- Carries the toothed idler at the front end of a gantry's drive belt, on the side face of a slotted aluminium beam.
- Datum: the idler's axis, where it meets the beam's face.
- Beam: slots for M5 nuts run along it 11 and 51 mm below the axis. It ends 24 mm in front of the axis; a lamp begins 36 mm behind it.
- Idler: flanges 36 mm across. It turns on a sleeve 16.6 mm long, held by an M6 x 20 screw. The belt's middle lies 11 mm from the sleeve's seat, and the near flange 1 mm from it.
- The belt's middle must run 15 mm from the beam's face.
- The belt is tensioned by moving the idler along the beam.
- Belt pull on the axis: two runs of up to 250 N, so 500 N rearward.
- Needed on left and right beams: 240 a year.

The belt has to run 15 mm from the beam and the idler brings 11 mm, so the plate is 4 mm thick. It is laser cut from S235 to 46 x 73 mm, tapped and powder coated.

The idler's screw goes into an M6 thread in the plate. It passes the 16.6 mm sleeve and engages 3.4 mm, so it stops 0.6 mm short of the beam. With so few turns I want steel, not aluminium.

The plate hangs from the lower slot. The upper one is only 11 mm below the axis, behind the 18 mm radius of the idler's flange, and 1 mm of space there takes no screw head.

Two M5 screws 28 mm apart keep the plate from turning: 500 x 51 / 28 = 910 N on each, up or down. Each also takes half the belt's pull along the slot, 250 N, which makes 944 N together. Friction has to hold that, which is to be tested. Their holes are plain and round, because the slot itself lets the plate slide to tension the belt. The outline is symmetrical and fits either beam.

The model, in OpenSCAD:

```openscad
// Y idler plate.

$fn = 96;

eps = 0.01;
SIDES = [-1, 1];
CLEARANCE_M5 = 5.5;
GRID = 40;
Y_SHAFT_RISE = 31;
Y_IDLER_PLATE_T = 4;
Y_IDLER_PITCH = 28;

drop = Y_SHAFT_RISE + GRID / 2;

// A rectangle between xs and ys, with round corners, extruded between zs.
module slab(xs, ys, zs, radius) {
    translate([xs[0], ys[0], zs[0]])
        linear_extrude(zs[1] - zs[0])
            offset(r = radius)
                offset(delta = -radius)
                    square([xs[1] - xs[0], ys[1] - ys[0]]);
}

module bore(d, z0, z1) {
    translate([0, 0, z0 - eps])
        cylinder(d = d, h = z1 - z0 + 2 * eps);
}

difference() {
    slab([-23, 23], [-drop - 12, 10], [0, Y_IDLER_PLATE_T], 4);
    bore(6, 0, Y_IDLER_PLATE_T);
    for (s = SIDES)
        translate([s * Y_IDLER_PITCH / 2, -drop, 0])
            bore(CLEARANCE_M5, 0, Y_IDLER_PLATE_T);
}
```
